- The last segment of a robot finger, which touches the object. Four per hand, 3,200 a year.
- Datum: its joint at (0, 0), X toward the end of the finger, Y toward the palm side, mm.
- Joint: M3 screw. The middle segment lies 0.5 mm from the inner face, and this piece swings through 61 degrees against it.
- A link on the outer face folds it through an M2 pin at (-6.9, -1.2). The pin's inner end must not project.
- With the hand open, the longest finger's joint stands 165 mm above the wrist edge and X points within 10 degrees of straight up. The whole hand must be 170 to 220 mm long.
- Grip force at the end is about 0.3 N.
- Indoors and dry.

The grip is light and both pins are parallel, so a 4 mm cast acrylic plate is enough, laser cut with drilled pin holes.

The end is a round of 5.5 mm radius centred 30 mm from the joint, which brings the open hand to 200 mm. On the palm side the edge is hollowed to Y = 0.5 behind that round. The round therefore stands 5 mm proud and meets the object before the edge does.

Round the joint there is a heel of 8.5 mm radius. The link pin sits near its rim, so a 4 mm radius is added about the pin. That leaves 2 mm of acrylic round the sunk screw head on the inner face. A 2.1 mm hole goes through the end round.

The part in CadQuery (millimetres):

```python
"""Fingertip."""

from math import cos, radians, sin
import cadquery as cq

PLATE = 4
M2_DRILL, M3_DRILL = 2.1, 3.1  # pivots drilled in the acrylic, for little play
SINK_D = 4
INSIDE_R = 1.5  # inside corners of the acrylic are rounded, so that cut edges don't crack


def polar(r, angle):
    return (r * cos(radians(angle)), r * sin(radians(angle)))


TIP, TIP_PIN = 30, polar(7, -170)
TIP_EDGE, TIP_HEEL = [(0, -6), (16, -8.5), (31, -5.3), (28, 0.5), (9.5, 0.5), (3, 8)], ((0, 1.2), 8.5)
TIP_R = 5.5
TAIL_R = 4


def outline(corners, radius, discs=()):
    """A polygon with rounded corners, joined with discs (centre, radius)."""
    shape = cq.Sketch().polygon(corners + corners[:1]).vertices().fillet(radius).reset()
    for centre, r in discs:
        shape = shape.push([centre]).circle(r).reset()
    return shape.clean().faces().val().outerWire()


end = (TIP, 0)
shape = outline(TIP_EDGE, 3, [TIP_HEEL, (TIP_PIN, TAIL_R), (end, TIP_R)])

# An acrylic plate with its pivot holes; sunk heads let the next layer pass.
result = (
    cq.Workplane("XY")
    .add(shape)
    .toPending()
    .offset2D(INSIDE_R)
    .offset2D(-INSIDE_R)
    .extrude(PLATE)
    .faces(">Z")
    .workplane(origin=(0, 0, PLATE))
    .hole(M3_DRILL)
    .faces(">Z")
    .workplane(origin=(*end, PLATE))
    .hole(M2_DRILL)
    .faces("<Z")
    .workplane(origin=(*TIP_PIN, 0))
    .cskHole(M2_DRILL, SINK_D, 90)
)
```
